- Eight of these pillars carry the upper deck of a small quadcopter above its bottom plate.
- The plates' facing surfaces are 35 mm apart, and the pillar sets that distance.
- An M3 screw enters each end on the axis and reaches 5 to 6 mm in.
- At four of the eight places, motor leads pass with their near side 2.8 mm from the pillar's axis.
- A push-on fitting grips two of the pillars; its bore will follow their diameter.
- Load: battery and camera together press or pull with 35 N at 10 g. Lengthwise one pillar may take it all; sideways the eight share it, 4.4 N each.
- It is held by hand while its screws are tightened, outdoors and in the workshop.
- 16,000 a year.

With leads 2.8 mm from the axis, a 5 mm pillar leaves them 0.3 mm, and it still has a wall round an M3 thread: 1 mm at the knurl's crests and 0.75 mm under its grooves, taken as 0.25 mm deep. It is turned from 6061-T6 bar, which is light, threads well and anodises.

Sideways, 4.4 N on a pillar clamped at both ends gives 4.4 x 17.5 = 77 N mm. At the threaded section, 4.5 mm across the bottoms of the grooves, that is 11 MPa, so a plain aluminium pillar is ample.

Each end is threaded 8 mm deep, beyond the longest screw's 6 mm, and drilled to 10.5 mm so that the tap has room to run out. That leaves about 12 mm solid in the middle. Both ends are alike, so the pillar cannot go in upside down. The outside is diamond-knurled for a finger grip, since there are no flats for a spanner. Small 0.2 mm chamfers take off the burrs.

The model, in CadQuery:

```python
"""Standoff. Diamond-knurled from end to end; the knurl is not modelled, and the 5 mm diameter is over its crests."""

import math
import cadquery as cq

STANDOFF_D, STANDOFF_L = 5, 35
STANDOFF_THREAD, STANDOFF_DRILLED = 8, 10.5
EDGE_BREAK = 0.2


def drill_point(d):
    return d / 2 / math.tan(math.radians(59))


def turned_part(profile):
    """A solid of revolution about z through corners (radius, z)."""
    return cq.Workplane("XZ").polyline(profile).close().revolve(360, (0, 0), (0, 1))


hole = turned_part([(0, 0), (1.5, 0), (1.5, STANDOFF_THREAD), (1.25, STANDOFF_THREAD), (1.25, STANDOFF_DRILLED), (0, STANDOFF_DRILLED + drill_point(2.5))])

standoff = (
    cq.Workplane("XY")
    .circle(STANDOFF_D / 2)
    .extrude(STANDOFF_L)
    .edges("%CIRCLE")
    .chamfer(EDGE_BREAK)
    .cut(hole)
    .cut(hole.rotate((0, 0, 0), (1, 0, 0), 180).translate((0, 0, STANDOFF_L)))
)

result = standoff
```
